A gripper's piston must be clamped to its rod and the hole between them sealed, 600 times a year, by a bolt that holds a pull of 1.09 kN at 0.6 MPa air. From the face where its head bears, the shank passes a 4.5 mm web with an 8.5 mm hole and enters an M8 thread with 14 mm of full depth; the head lies in a 13 mm bore, 7 mm deep, and may project at most 1.5 mm from it. It is tightened to 9 N m from behind, through the cylinder's open end, and seals in the 13 mm bore with an O-ring of 1.5 mm cord.

A standard screw has no place for a seal, so the bolt is turned from stainless 303 with the O-ring groove in its own head. It needs no coating.

The head is 12.9 mm in diameter and 8 mm high, so it projects 1 mm. The groove's floor is 10.6 mm, which squeezes the 1.5 mm cord into 1.2 mm. A 6 mm hexagon socket, 4 mm deep, is drilled and broached from behind; about 2.2 mm of wall remains between its pilot hole and the groove.

The shank is 16 mm long and puts 11.5 mm into the rod. A 6.4 mm neck lets the threading tool run out and is the weakest section. Torque of 9 N m gives roughly 9 / (0.2 × 0.008) = 5.6 kN of clamping, or 175 N/mm² there. About half of the torque also twists the neck, by 16 × 4500 / (π × 6.4³) = 87 N/mm², which makes √(175² + 3 × 87²) = 230 N/mm² in all. Annealed 303 may yield at 190 N/mm², so the bar must be ordered cold-drawn, with a proof stress of at least 350 N/mm². The working pull is 1.09 kN; how much clamping remains after settling is to be tested.

The model, in build123d:

```python
"""Piston bolt. z = 0 is the face that bears on the piston; the shank points to -z."""

import math
from build123d import *

EDGE = 0.3
LEAD = 0.5
GLAND_DEPTH = 1.2
GLAND_W = 2
DRILL_POINT = 140
PITCH = {3: 0.5, 4: 0.7, 5: 0.8, 6: 1, 8: 1.25}
BOLT_M = 8
BOLT_L = 16
BOLT_THREAD = 12.5
BOLT_BORE = 13
BOLT_HEAD_H = 8
BOLT_PLAY = 0.1
BOLT_GLAND_Z = 1.5
BOLT_KEY, BOLT_SOCKET, SOCKET_PILOT, CHIP_ROOM, BOLT_NECK = 6, 4, 6.1, 0.8, 6.4


def point_length(d):
    return d / 2 / math.tan(math.radians(DRILL_POINT / 2))


def half_section(outline):
    """A sketch to revolve about z, from (diameter, z) corners."""
    with BuildSketch(Plane.XZ, mode=Mode.PRIVATE) as section:
        with BuildLine():
            Polyline([(d / 2, z) for d, z in outline], close=True)
        make_face()
    return section.sketch


def groove(floor, rim, z, width):
    """The half section of a groove between two diameters, from z upward."""
    return half_section([(floor, z), (rim, z), (rim, z + width), (floor, z + width)])


def gland(bore, z):
    """The groove of an O-ring that seals in that bore."""
    return groove(bore - 2 * GLAND_DEPTH, bore, z, GLAND_W)


d, tip, floor = BOLT_BORE - BOLT_PLAY, (BOLT_M - BOLT_NECK) / 2, BOLT_HEAD_H - BOLT_SOCKET - CHIP_ROOM
with BuildPart() as bolt:
    outside = half_section([(0, -BOLT_L), (BOLT_NECK, -BOLT_L), (BOLT_M, tip - BOLT_L), (BOLT_M, 0),
                            (d - 2 * EDGE, 0), (d, EDGE), (d, BOLT_HEAD_H - LEAD), (d - 2 * LEAD, BOLT_HEAD_H), (0, BOLT_HEAD_H)])
    revolve(outside, Axis.Z)
    revolve(groove(BOLT_NECK, BOLT_BORE, BOLT_THREAD - BOLT_L, 2 * PITCH[BOLT_M]), Axis.Z, mode=Mode.SUBTRACT)
    revolve(gland(BOLT_BORE, BOLT_GLAND_Z), Axis.Z, mode=Mode.SUBTRACT)
    pilot = half_section([(0, BOLT_HEAD_H), (SOCKET_PILOT, BOLT_HEAD_H), (SOCKET_PILOT, floor), (0, floor - point_length(SOCKET_PILOT))])
    revolve(pilot, Axis.Z, mode=Mode.SUBTRACT)
    with BuildSketch(Plane.XY.offset(BOLT_HEAD_H)):
        RegularPolygon(BOLT_KEY / 2, 6, major_radius=False)
    extrude(amount=-BOLT_SOCKET, mode=Mode.SUBTRACT)

result = bolt.part
```
